At the top of a folding ladder, one piece has to close the leg tube, carry the end of the top rung and let the steel hinge leaf out. Heights are from the rung's middle, distances from the tube's axis.

The tube is 33 mm outside and ends 11.5 mm up. The leaf is 6 mm thick and lies 0.8 to 6.8 mm from the axis on the rung side. It leaves the tube toward the ladder's other half, between 14 mm up and 14.5 mm down, and its head starts 23.5 mm out. A grooved pin, 8 x 40 mm with a 14 x 5.2 mm head, passes tube and leaf from the rung side, its tip 16.1 mm beyond the axis.

The rung starts 21 mm out, is 37.2 x 23.2 mm inside, and has a 3.5 mm screw from below at 73 mm, 13 mm off centre. Closed, the piece rests on a collar 16.5 mm down. It carries 1,500 N and keeps rain and dirt out. 60,000 a year.

The cap is moulded in PA6-GF30, with a closed top 2.5 mm thick, 17 mm above the rung's middle. The tube's end bears on a step inside, which takes the rung's load, and four ribs grip the tube.

A slot 6.6 mm wide gives the leaf 0.3 mm a side and runs out toward the other half. It is open below, so the cap drops over tube and leaf together. Then one grooved pin, seated in the spigot 23.9 mm from the axis, holds cap, tube and leaf.

The spigot is 36.9 x 22.9 mm for a close fit in the rung. A low rim on the rung side reaches 16.5 mm down and lands on the collar below when the ladder is closed.

Nine upright ribs, 5 mm high, stand round the outside, clear of the leaf. The shoulder is cored from below, and a side core forms the pin's bore.

CAD program (FreeCAD, mm):

```python
"""Left cap. One anchor pin passes cap, tube and leaf."""

import math
import FreeCAD as App
import Part
from FreeCAD import Vector

STAGES = 9
STACK = 30  # rung to rung, closed
DRAFT = 0.6
TIGHT = 0.03  # of a press fit, a side
BASE_D, TUBE_STEP = 69, 4
TUBE_WALL = 1.2
TUBE_TOP = 11.5  # above the middle of its rung
RUNG_D = 40
RUNG_H = 26
RUNG_WALL = 1.4
SCREW_X, SCREW_Y = 52, 13  # one screw a spigot, on the climbing side; x from the rung's end
PILOT_D = 2.8
COLLAR_H = 27
COLLAR_WALL = 4.3
COLLAR_EDGE = 0.8
COLLAR_PLAY = 0.1
SEAT_RIBS, SEAT_RIB_W, SEAT_RIB_L = 4, 1.5, 18  # they grip the tube
SHOULDER = 4.5
SHOULDER_W = 40.6
ANCHOR_D = 8
ANCHOR_L = 40
ANCHOR_HEAD = (14, 5.2)
CAP_TOP = 17
CAP_RIBS, CAP_RIB_ANGLE, CAP_RIB_W, CAP_RIB_H = 9, 18, 4, 5
WALL, POCKET_WALL = 2.5, 2
PARTING = -3.75  # the spigot's web, under the pin
SPIGOT_L, SPIGOT_W, SPIGOT_H, SPIGOT_WALL = 56, RUNG_D - 2 * RUNG_WALL - 0.3, RUNG_H - 2 * RUNG_WALL - 0.3, 3
PAD_W, PAD_Z = 3.2, COLLAR_H / 2 - STACK  # a rim on the rung's side lands on the collar below and keeps closed rungs apart
SEAT_X = 46
LEAF_T = 6
LEAF_GAP = 1.6
LEAF_PLAY = 0.3
TANG_W = 27


def tube_r(k):
    return (BASE_D - k * TUBE_STEP) / 2


CAP_ANCHOR_X = 0.4 - tube_r(STAGES)  # the pin's tip, from the tube's axis: in the far wall of the top tube


def slope(height, taper=DRAFT):
    return abs(height) * math.tan(math.radians(taper))


def polygon_face(points):
    return Part.Face(Part.makePolygon(points + points[:1]))


def outline(x, y, z, a, b, cut):
    """Corners of a rectangle with half sizes a and b, its corners cut if asked."""
    if cut:
        corners = [
            (cut - a, -b), (a - cut, -b), (a, cut - b), (a, b - cut),
            (a - cut, b), (cut - a, b), (-a, b - cut), (-a, cut - b),
        ]
    else:
        corners = [(-a, -b), (a, -b), (a, b), (-a, b)]
    return [Vector(x + u, y + v, z) for u, v in corners]


def block(x0, x1, width, z0, z1, y=0, taper=DRAFT, cut=0):
    """A moulded block that has its sizes at z0 and narrows toward z1."""
    x, a, b = (x0 + x1) / 2, (x1 - x0) / 2, width / 2
    inset = slope(z1 - z0, taper)
    end_cut = cut - (2 - math.sqrt(2)) * inset if cut else 0  # the cut corners have the same draft
    base = outline(x, y, z0, a, b, cut)
    end = outline(x, y, z1, a - inset, b - inset, end_cut)
    faces = [polygon_face(base), polygon_face(end)]
    for i in range(len(base)):
        j = (i + 1) % len(base)
        faces.append(polygon_face([base[i], base[j], end[j], end[i]]))
    return Part.makeSolid(Part.makeShell(faces))


def parted(x0, x1, width, low, high, y=0, **shape):
    """A block drafted both ways from a collar's parting."""
    return block(x0, x1, width, PARTING, low, y, **shape).fuse(block(x0, x1, width, PARTING, high, y, **shape))


def turned(*profile):
    face = polygon_face([Vector(x, 0, z) for x, z in profile])
    return face.revolve(Vector(0, 0, 0), Vector(0, 0, 1), 360)


def ribbed(seat, r, top):
    """A drafted seat with straight ribs, which grip the tube."""
    rib = Part.makeBox(2, SEAT_RIB_W, SEAT_RIB_L, Vector(r - TIGHT, -SEAT_RIB_W / 2, top - SEAT_RIB_L))
    for i in range(SEAT_RIBS):
        seat = seat.cut(rib.rotated(Vector(0, 0, 0), Vector(0, 0, 1), (i + 0.5) * 360 / SEAT_RIBS))
    return seat


def tube_seat(r):
    """The room for the tube."""
    low = PAD_Z - 1
    seat = turned((0, low), (r + COLLAR_PLAY + slope(TUBE_TOP - low), low), (r + COLLAR_PLAY, TUBE_TOP), (0, TUBE_TOP))
    return ribbed(seat, r, TUBE_TOP)


def shoulder_pockets(r, face, top):
    """Core out the shoulder from below, wherever it has room for a pocket as wide as its wall."""
    low, high, ring = PAD_Z, top - WALL, r + POCKET_WALL
    front, side = face - POCKET_WALL, SHOULDER_W / 2 - POCKET_WALL
    back, land = (math.sqrt(ring**2 - (edge - POCKET_WALL) ** 2) for edge in (side, front))
    pockets = block(back, front, side - land, low, high, -(side + land) / 2).fuse(
        block(back, front, side - land, low, high, (side + land) / 2)
    )
    return pockets.cut(turned((0, low), (ring, low), (ring + slope(high - low), high), (0, high)))


def collar_body(r, face, top):
    """Ring, shoulder and the ribbed spigot that enters the rung; with a screw boss on each side, it serves left and right."""
    outer, low, x, high = r + COLLAR_WALL, -COLLAR_H / 2, r + SHOULDER, SPIGOT_H / 2
    boss = SPIGOT_W / 2 - SCREW_Y + 4
    body = turned(
        (0, low), (outer - COLLAR_EDGE, low), (outer - slope(low - PARTING), low + COLLAR_EDGE), (outer, PARTING),
        (outer - slope(top - PARTING), top - COLLAR_EDGE), (outer - COLLAR_EDGE, top), (0, top),
    )
    body = body.fuse(parted(0, face, SHOULDER_W, low, top))
    for s in (-1, 1):
        body = body.fuse(parted(face - 2, x + SPIGOT_L, SPIGOT_WALL, -high, high, s * (SPIGOT_W - SPIGOT_WALL) / 2))
        body = body.fuse(
            parted(x + SEAT_X + 1, x + SPIGOT_L, boss - 1, -high, PARTING + WALL / 2, s * (SPIGOT_W - boss) / 2)
        )
    body = body.fuse(parted(x + SEAT_X, x + SEAT_X + SPIGOT_WALL, SPIGOT_W - 2, -high, high))
    web = Part.makeBox(
        x + SEAT_X + 2 - face, SPIGOT_W - 2, WALL, Vector(face - 1, 1 - SPIGOT_W / 2, PARTING - WALL / 2)
    )
    body = body.fuse(web)
    for y in (-SCREW_Y, SCREW_Y):
        body = body.cut(Part.makeCylinder(PILOT_D / 2, SPIGOT_H, Vector(x + SCREW_X, y, -SPIGOT_H / 2)))
    return body.removeSplitter()


def anchor_boss(face, tip):
    """The anchor pin's head seats on its end."""
    size = ANCHOR_D + 2 * WALL
    low, high = (block(face - 1, tip + ANCHOR_L + 0.2, size, PARTING + WALL / 2, z) for z in (-size / 2, size / 2))
    return low.fuse(high)


def anchor_core(r, tip):
    """Side core: the anchor pin's bore, and the way in for its head."""
    bore, head, seat, end = ANCHOR_D / 2, ANCHOR_HEAD[0] / 2 + 0.3, tip + ANCHOR_L, r + SPIGOT_L + 30
    core = turned((0, r - 3), (bore, r - 3), (bore, seat), (head, seat), (head + slope(end - seat), end), (0, end))
    return core.rotated(Vector(0, 0, 0), Vector(0, 1, 0), 90)


def pad(r):
    top = -COLLAR_H / 2
    rim = turned((0, PAD_Z), (r + PAD_W - 0.2, PAD_Z), (r + PAD_W, top), (0, top))
    return rim.common(block(r / 3, BASE_D, 2 * BASE_D, top, PAD_Z, taper=5))


def leaf_slot(side, more=0):
    """The left cap (side 1) has its leaf toward the rung, the right cap (side -1) away from it."""
    low, high = PAD_Z - 1, CAP_TOP - WALL
    spread = slope(high - low)
    x, half = side * (LEAF_GAP + LEAF_T) / 2, LEAF_T / 2 + LEAF_PLAY + more + spread
    return block(x - half, x + half, BASE_D + 2 * spread, low, high, side * (BASE_D / 2 - TANG_W / 2 - LEAF_PLAY))


def cap_hollows(side):
    """The smallest tube's seat, the hollow above it, the leaf's slot and the shoulder's pockets."""
    r = tube_r(STAGES)
    high = CAP_TOP - WALL
    hollow = turned((0, TUBE_TOP), (r - TUBE_WALL + 0.3, TUBE_TOP), (r - TUBE_WALL + 0.2, high), (0, high))
    return (
        shoulder_pockets(r, r + SHOULDER, CAP_TOP)
        .cut(leaf_slot(side, POCKET_WALL))
        .fuse(tube_seat(r))
        .fuse(leaf_slot(side))
        .fuse(hollow)
        .removeSplitter()
    )


side = 1

r = tube_r(STAGES)
face, outer = r + SHOULDER, r + COLLAR_WALL
cap = collar_body(r, face, CAP_TOP).fuse(anchor_boss(face, CAP_ANCHOR_X)).fuse(pad(r))

rib = parted(outer - 2, outer + CAP_RIB_H, CAP_RIB_W, COLLAR_EDGE - COLLAR_H / 2, CAP_TOP - 2, taper=1, cut=1)
start = 180 - CAP_RIB_ANGLE * (CAP_RIBS - 1 - side) / 2
for i in range(CAP_RIBS):
    cap = cap.fuse(rib.rotated(Vector(0, 0, 0), Vector(0, 0, 1), start + i * CAP_RIB_ANGLE))
cap = cap.removeSplitter()

result = cap.cut(cap_hollows(side)).cut(anchor_core(r, CAP_ANCHOR_X)).removeSplitter()
Part.show(result)
```
